This plate joins a rotor's motor to four rubber isolators, and carries the shaft's seal housing in front. All positions are from the shaft axis.

- **Isolators:** in front, 30 mm across, with M8 threads, at 75 mm up or down and 75 mm aside.
- **Motor:** behind, with a 110 mm square flange, a centring pilot 94.98 mm across and 3 mm high, and four M8 screws on a 130 mm circle, on the diagonals.
- **Seal housing:** a spigot 94.94 mm across and 4 mm long, and four M5 screws on a 115 mm circle, the first 20 degrees from horizontal.

Housing and motor must share one centre, because a hub runs in the housing with 0.25 mm of clearance. The whole drive weighs an estimated 14.5 kg and gives 3.3 N m at its peak. It may sway 4 mm, under a deck whose underside is 99.7 mm above the axis. Dry surroundings. Quantity: 300 a year.

One 95 mm bore centres both neighbours, motor pilot from behind and housing spigot from the front, so their alignment does not depend on two separate cuts. The pilot and spigot take up 3 + 4 = 7 mm. A 6.35 mm plate would let them collide; 9.53 mm leaves 2.5 mm between them, and gives the M8 and M5 threads their depth.

The loads are small: the weight is 14.5 x 9.81 / 4 = 36 N on each isolator. Aluminium 6061-T6 is therefore enough, and puts about 0.7 kg on the rubber where steel would put 2.1 kg. The outline is laser-cut, the bore is machined and the holes for motor and housing are tapped.

The plate is 190 mm square. Its 20 mm corner radii are centred on the isolators and leave 5 mm of plate round the rubber. At full sway the top edge rises to 95 + 4 = 99 mm, just under the deck. The isolators' screws pass through 8.4 mm holes.

The model, in CadQuery:

```python
"""Motor plate."""

import math
import cadquery as cq


def polar(radius, angle):
    return radius * math.cos(math.radians(angle)), radius * math.sin(math.radians(angle))


def circle_of(count, diameter, start=0):
    return [polar(diameter / 2, start + 360 * k / count) for k in range(count)]


def both_sides(*points):
    return [(side * x, y) for x, y in points for side in (-1, 1)]


PLATE10 = 9.53
ISOLATORS = both_sides((75, 75), (75, -75))
MOTOR_PLATE = 190
MOTOR_PILOT = 95
MOTOR_SCREWS = circle_of(4, 130, 45)
HOUSING_SCREWS = circle_of(4, 115, 20)

result = (
    cq.Workplane("XY")
    .rect(MOTOR_PLATE, MOTOR_PLATE)
    .extrude(-PLATE10)
    .edges("|Z")
    .fillet(20)
    .workplane(origin=(0, 0, 0))
    .tag("top")
    .circle(MOTOR_PILOT / 2)
    .cutThruAll()
    .workplaneFromTagged("top")
    .pushPoints(ISOLATORS)
    .circle(8.4 / 2)
    .cutThruAll()
    .workplaneFromTagged("top")
    .pushPoints(MOTOR_SCREWS)
    .circle(8 / 2)
    .cutThruAll()
    .workplaneFromTagged("top")
    .pushPoints(HOUSING_SCREWS)
    .circle(5 / 2)
    .cutThruAll()
)
```
